One of two ribs that hold a rotor boom's hard points in a drone's wing. Positions are from the main joiner sleeve's axis.

- Sleeve: 32 mm outside diameter, through the rib, bonded.
- Section inside the skins: NACA 3413, 325 mm chord, nose 114 mm ahead, chord line 10 mm below.
- Skins: on a 1 mm elastic bond, which the rib must set.
- Spar web: 3 mm, 17.6 mm behind, with caps 12 x 2 mm, on 1 mm tape, against both skins. Rear web: 3 mm, 123.5 mm behind.
- Hard-point blocks bonded to one face: 78 ahead to 11 behind, and 96 to 118 behind.
- Leads: a bundle 27 x 13 mm, 53 mm behind, level with the axis.
- Two 3 mm pegs: 32.3 behind and 5.4 below; 73.3 behind and 3.6 below.
- Load: 120 N up at one block, 120 N down at the other.
- 400 a year.

Nearly everything here is a hole or a slot at an exact place in a flat sheet: laser-cut 3 mm plywood.

The sleeve's 32.2 mm hole leaves only about 3.5 mm of wood above it and 4 mm below, and the spar web's slot runs into the hole and cuts the lower strip through. The rib can't carry bending past that on its own. The front block backs both strips but ends 5 mm short of the hole's rear edge. There the bonded sleeve, the spar web and the skins have to do it. The nose takes the front block's bond and its load, so I cut no lightening hole in it. Until it is bonded, the rib hangs together by the upper strip alone: carry it flat.

Both webs cross the rib in half slots 3.3 mm wide, open from below, so that ribs and webs slide together and square each other up. Notches clear the spar caps.

The rim stays 1 mm inside the skins. Pips 12 mm long, at 10, 30 and 50% of the chord, come within 0.1 mm of them and set the elastic bond. A 32 x 18 mm slot passes the leads, and two 3.2 mm holes take the pegs.

The model, in build123d:

```python
"""Inner boom rib, lying flat: x runs ahead and y up (the wing's y and z), from the chord line 10 mm below the sleeve's axis."""

import math
from functools import cache
from build123d import *

SKIN = 0.8  # wing, tail and control surface skins
PLY = 3
GLUE = 0.1  # bond line
WIDE_GLUE = 0.18  # bond line at the free face or the rim of a formed piece
ELASTIC = 1  # bond line of foam tape or polyurethane, wherever a wing's or tail's skin lies on carbon or plywood
PIP = 12  # length of the pips on ribs and webs that set it
M3_CLEAR = 3.4
JOINER_AT, WING_Z, INCIDENCE = 600, 300, 2.5
ROOT_X, TIP_X = 105, 1583
ROOT_LE, ROOT_CHORD, TIP_LE, TIP_CHORD = 464, 379, 544, 182
THICKNESS, CAMBER = 0.13, 0.03  # NACA 3413
ROOT_GAP = 0.2  # to each side of the root joint
SPAR_Y, CAP = -17.6, (12, 2)  # spars, ribs and joiners
MAIN_JOINER, MAIN_D = (0, 10), 30  # y, z
REAR_JOINER, REAR_D = (-120, 8), 16
BOOM_X = 528
BOOM_RIB = 28
RIBS = {"Root rib": ROOT_X + ROOT_GAP + PLY / 2, "Sleeve rib": 262, "Inner boom rib": BOOM_X - BOOM_RIB, "Outer boom rib": BOOM_X + BOOM_RIB,
        "Servo rib": 858, "Aileron rib": 1180, "Aileron end rib": 1508, "Tip rib": 1572}
BAYS = {"inner": (162, RIBS["Inner boom rib"] - PLY / 2), "outer": (RIBS["Outer boom rib"] + PLY / 2, RIBS["Servo rib"] - PLY / 2), "aileron": (945, RIBS["Aileron end rib"] - PLY / 2)}
STRINGERS = {"Inner front stringer": (0.22, *BAYS["inner"]), "Inner middle stringer": (0.57, *BAYS["inner"]), "Inner aft stringer": (0.86, *BAYS["inner"]),
             "Outer front stringer": (0.22, BAYS["outer"][0], BAYS["aileron"][1]), "Outer middle stringer": (0.57, *BAYS["outer"]), "Outer aft stringer": (0.86, *BAYS["outer"]),
             "Aileron stringer": (0.57, *BAYS["aileron"])}
HARNESS, CONNECTOR, CONNECTOR_SCREW = (-46, 8), (32, 14), 20.5
SADDLE_JOINT = (653, 296)
SOCKET_BAR = 8
BAR_PEG = 3
LATCH, LATCH_X, LATCH_YS = (68, 32, 8), 125, (69, -90)
KEEPER_SCREW = (7, -14)
AILERON, HINGE_LINE, AILERON_THROW = (865, 1499), 0.75, 20
HINGE_GAP = 0.6
LEAF = (16, 13, 0.8)
AILERON_HINGES = 4
HINGE_END = 30
WEB_AHEAD = 6.5  # the rear web's middle lies so far ahead of the hinge
SERVO = (33, 30, 10)
SERVO_SHAFT = 8
ARM_X = 11
ARM_R = 16
WING_SERVO = (905, -60)
HORN_BALL = (5, -11)
BALL_OUT = 5.5


def steps(start, end, count):
    return [start + (end - start) * k / count for k in range(count + 1)]


def spline(points, tangents=None):
    return Edge.make_spline(points, tangents, parameters=list(range(len(points))), scale=False)


def closed(edge):
    return Wire([edge, Edge.make_line(edge @ 1, edge @ 0)])


def aimed(origin, way, x_way=None):
    return Plane(origin, x_dir=x_way, z_dir=way).location


def foil(fraction, side, thickness, camber):
    """Height of a NACA four-digit section over its chord."""
    f = fraction
    half = 5 * thickness * (0.2969 * math.sqrt(f) - 0.126 * f - 0.3516 * f ** 2 + 0.2843 * f ** 3 - 0.1036 * f ** 4)
    return camber * (1 - ((f - 0.4) / (0.4 if f < 0.4 else 0.6)) ** 2) + side * half


def foil_point(section, fraction, side, grow=0):
    """(y, z) on the section (leading edge, chord, thickness, camber), so far outside it."""
    edge, chord, *shape = section
    a, b = max(fraction - 1e-4, 0), fraction + 1e-4
    way = Vector(side * (foil(b, side, *shape) - foil(a, side, *shape)), side * (b - a)).normalized() if fraction else Vector(1, 0)
    return edge - fraction * chord + way.X * grow, foil(fraction, side, *shape) * chord + side * 0.1 * fraction + way.Y * grow


def foil_height(section, y, side, grow=0):
    return foil_point(section, (section[0] - y) / section[1], side, grow)[1]


def foil_points(section, grow=0, last=1, tail=0):
    """From the trailing edge over the top and back underneath; last cuts it short, and tail draws it out."""
    fractions = [last * (1 - math.cos(math.radians(angle))) for angle in steps(0, 90, 16)]
    return [(y - tail * (f == fractions[-1]), z) for side, run in ((1, fractions[::-1]), (-1, fractions[1:])) for f in run for y, z in [foil_point(section, f, side, grow)]]


WING = Pos(0, -JOINER_AT, WING_Z) * Rot(INCIDENCE, 0, 0)
LAND = 0.4  # the skins lie on each other so far at the trailing edge


def wing_section(x):
    """The inside of the wing's skin."""
    t = (x - ROOT_X) / (TIP_X - ROOT_X)
    return JOINER_AT - ROOT_LE - t * (TIP_LE - ROOT_LE) - SKIN, ROOT_CHORD + t * (TIP_CHORD - ROOT_CHORD) - SKIN - LAND, THICKNESS, CAMBER


def on_wing(x, y, side, grow):
    """A place on a wing's skin, in the wing's coordinates, with x along the span and z upward."""
    low, z, high = (foil_height(wing_section(x), y + d, side, grow) for d in (-1, 0, 1))
    return aimed((x, y, z), (0, low - high, 2), (1, 0, 0))


class Flap:
    """A control surface with its servo, in the coordinates of its panel. Its own x lies over the hinge pins, and z = 0 is its top."""

    def __init__(self, panel, section, span, hinge_y, throw, servo, hinges):
        self.panel, self.section, self.span, self.hinge_y, self.throw = panel, section, span, hinge_y, throw
        start, end = (Vector(x, hinge_y(x), foil_height(section(x), hinge_y(x), 1, SKIN)) for x in span)
        edges = [Vector(x, section(x)[0] - section(x)[1] - LAND, SKIN + 0.1) for x in span]
        way = (end - start).normalized()
        plane = Plane(start, x_dir=way, z_dir=way.cross(start - edges[0]).normalized())
        self.place, self.length = plane.location, (end - start).length
        self.chords = [-plane.to_local_coords(edge).Y for edge in edges]
        middle = sum(span) / 2
        under = plane.to_local_coords(Vector(middle, hinge_y(middle), foil_height(section(middle), hinge_y(middle), -1, SKIN)))
        self.wedge = math.atan2(-under.Z - 2 * SKIN, sum(self.chords) / 2 + under.Y)
        self.bevel = math.radians(throw + 3) + math.acos(plane.z_dir.Z)
        self.hinges = steps(HINGE_END, self.length - HINGE_END, hinges - 1)
        x = span[1] - HINGE_END
        skin = plane.to_local_coords(Vector(x, hinge_y(x) + LEAF[1], foil_height(section(x), hinge_y(x) + LEAF[1], 1, SKIN)))
        self.lean = Rot(math.degrees(math.atan2(skin.Z, skin.Y)), 0, 0)  # of the fixed leaves, which lie under the panel's skin
        x, y = servo
        behind, ahead = (Vector(x, y + d, foil_height(section(x), y + d, -1)) for d in (-15, 15))
        self.servo = aimed((behind + ahead) / 2, way.cross(ahead - behind).normalized(), way)
        self.shaft = self.servo * Pos(ARM_X, SERVO_SHAFT, 1 + SERVO[2] / 2)
        along = plane.to_local_coords(self.shaft.position).X
        self.horn = self.place * Pos(along, *self.heel(along)) * Rot(-math.degrees(self.wedge), 0, 0) * Pos(0, 0, -WIDE_GLUE)
        self.studs = [self.shaft * Pos(BALL_OUT, 0, -ARM_R), self.horn * Pos(BALL_OUT, *HORN_BALL)]

    def chord(self, x):
        return self.chords[0] + (self.chords[1] - self.chords[0]) * x / self.length

    def heel(self, x, inset=0):
        """(y, z) where the bevelled nose meets the underside."""
        slope, lean = math.tan(self.wedge), math.tan(self.bevel)
        nose_y = -HINGE_GAP - inset / math.cos(self.bevel)
        depth = (2 * SKIN - inset / math.cos(self.wedge) + slope * (self.chord(x) + nose_y)) / (1 + slope * lean)
        return nose_y - depth * lean, -depth


WING_FLAP = Flap(WING, wing_section, AILERON, lambda x: wing_section(x)[0] - HINGE_LINE * wing_section(x)[1], AILERON_THROW, WING_SERVO, AILERON_HINGES)
DOWN = Rot(0, 180, 0)
LATCHES = [on_wing(LATCH_X, y, 1, SKIN + 0.6) for y in LATCH_YS]
SADDLE_PLUG, SADDLE_SOCKET = (Pos(BOOM_X, -SADDLE_JOINT[0], SADDLE_JOINT[1]) * way * Pos(0, 0, -ROOT_GAP) for way in (Pos(), DOWN))
SOCKET_BARS = [SADDLE_SOCKET * Pos(0, side * CONNECTOR_SCREW, -PLY) for side in (1, -1)]


def web_y(flap, x):
    return flap.hinge_y(x) + WEB_AHEAD


def web_limits(section, y, bond=ELASTIC):
    """Bottom, middle and top of a web, a bond line from each skin."""
    top = min(foil_height(section, y + d, 1) for d in (-PLY / 2, PLY / 2)) - bond
    bottom = max(foil_height(section, y + d, -1) for d in (-PLY / 2, PLY / 2)) + bond
    return bottom, (bottom + top) / 2, top


def cap_place(side, depth=ELASTIC + CAP[1] / 2):
    """A spar cap lies on its foam tape, and that against the skin, from the root to the tip rib."""
    ends = [on_wing(x, SPAR_Y, side, -GLUE / 2) * Pos(0, 0, -side * (GLUE + depth)) for x in SPAR_ENDS]
    run = ends[1].position - ends[0].position
    return aimed((ends[0].position + ends[1].position) / 2, run.cross(Plane(ends[0]).y_dir).normalized(), run.normalized())


def cap_face(side, x):
    """Height of a spar cap's inner face."""
    plane = Plane(cap_place(side)).offset(-side * CAP[1] / 2)
    return plane.origin.Z - (plane.z_dir.X * (x - plane.origin.X) + plane.z_dir.Y * (SPAR_Y - plane.origin.Y)) / plane.z_dir.Z


SPAR_ENDS = (RIBS["Root rib"] + PLY / 2, RIBS["Tip rib"] + PLY / 2)  # the root rib stays whole, since it takes the wing's torque to the joiners
SLOT = PLY + 0.3
RIB_PIPS = (0.1, 0.3, 0.5)  # shares of the chord


def rib_face(section, bond):
    return Face(closed(spline([Vector(y, z) for y, z in foil_points(section, -bond, 1 - 18 / section[1])])))


def rib_blank(flap, x):
    section = flap.section(x + PLY / 2)
    with BuildSketch() as blank:
        with Locations(*((section[0] - share * section[1], 0) for share in RIB_PIPS)):
            Rectangle(PIP, 100)
        add(rib_face(section, GLUE), mode=Mode.INTERSECT)
        add(rib_face(section, ELASTIC))
        if flap.span[0] < x < flap.span[1]:
            with Locations((flap.hinge_y(x) + 1.5, 0)):
                Rectangle(100, 60, align=(Align.MAX, Align.CENTER), mode=Mode.SUBTRACT)
        with Locations((web_y(flap, x), web_limits(section, web_y(flap, x))[1])):
            Rectangle(SLOT, 40, align=(Align.CENTER, Align.MAX), mode=Mode.SUBTRACT)
    return blank.sketch


CONNECTOR_FLANGE = 2 * CONNECTOR_SCREW + 8


def root_face(rib):
    """What passes the root joint, on the wing's side and on the fuselage's: the connector's flange, and the latches with their screws or pegs."""
    with BuildSketch() as openings:
        with Locations(HARNESS):
            RectangleRounded(CONNECTOR_FLANGE + 0.3, CONNECTOR[1] + 0.3, 2)
        for latch in LATCHES:
            with Locations(Location((latch.position.Y, latch.position.Z), latch.orientation.X)):
                with Locations((0, -LATCH[2] - GLUE)):
                    Rectangle(LATCH[1] + 0.4, 20, align=(Align.CENTER, Align.MIN))
                with Locations((0, KEEPER_SCREW[1])):
                    with GridLocations(2 * KEEPER_SCREW[0], 0, 2, 1):
                        Circle((PEG_HOLE if rib else M3_CLEAR) / 2)
    return openings.sketch


PEG_HOLE = 4.2


def chord_y(x, fraction):
    edge, chord = wing_section(x)[:2]
    return edge - fraction * chord


BOOM_RIB_WAY = (JOINER_AT - SADDLE_JOINT[0], 10, 32, 18)  # for the leads: y, z, length, height


def wing_rib_outline(name):
    x = RIBS[name]
    section = wing_section(x + PLY / 2)
    edge, chord = section[:2]
    with BuildSketch() as rib:
        add(rib_blank(WING_FLAP, x))
        if x < BOOM_X:
            with Locations(MAIN_JOINER):
                Circle(MAIN_D / 2 + 1 + GLUE, mode=Mode.SUBTRACT)
        if name == "Root rib":
            add(root_face(True), mode=Mode.SUBTRACT)
            with Locations(REAR_JOINER):
                Circle(REAR_D / 2 + 1 + GLUE, mode=Mode.SUBTRACT)
            return rib.sketch
        with Locations((SPAR_Y, (cap_face(1, x) + cap_face(-1, x)) / 2)):
            Rectangle(SLOT, 40, align=(Align.CENTER, Align.MAX), mode=Mode.SUBTRACT)
        for side in (1, -1):
            with Locations(Location((SPAR_Y, cap_face(side, x) + side * (3 - GLUE)), cap_place(side).orientation.X)):
                Rectangle(CAP[0] + 0.4, 6, mode=Mode.SUBTRACT)
        if x < BOOM_X:
            with Locations(MAIN_JOINER):
                Rectangle(-SPAR_Y, 8, align=Align.MAX, mode=Mode.SUBTRACT)
        for y in (chord_y(x, fraction) for fraction, start, end in STRINGERS.values() if start < x < end):
            with Locations((y, web_limits(section, y)[1])):
                Rectangle(SLOT, 40, align=(Align.CENTER, Align.MAX), mode=Mode.SUBTRACT)
        if abs(x - BOOM_X) <= BOOM_RIB:
            with Locations(BOOM_RIB_WAY[:2]):
                SlotOverall(*BOOM_RIB_WAY[2:], mode=Mode.SUBTRACT)
            with Locations(*((centre.Y, centre.Z) for centre in ((WING.inverse() * bar * Pos(0, 0, -SOCKET_BAR / 2)).position for bar in SOCKET_BARS))):
                Circle(BAR_PEG / 2 + GLUE, mode=Mode.SUBTRACT)
        elif x < WING_SERVO[0]:
            with Locations((HARNESS[0], HARNESS[1] * chord / wing_section(BOOM_X)[1])):
                SlotOverall(0.11 * chord, 0.06 * chord, mode=Mode.SUBTRACT)
        if abs(x - BOOM_X) > BOOM_RIB:
            with Locations((edge - 0.13 * chord, 0.016 * chord)):
                SlotOverall(0.12 * chord, 0.05 * chord, rotation=-6, mode=Mode.SUBTRACT)
    return rib.sketch


@cache
def wing_rib(name):
    with BuildPart() as rib:
        extrude(wing_rib_outline(name), PLY / 2, both=True)
    return rib.part


result = wing_rib('Inner boom rib')
```
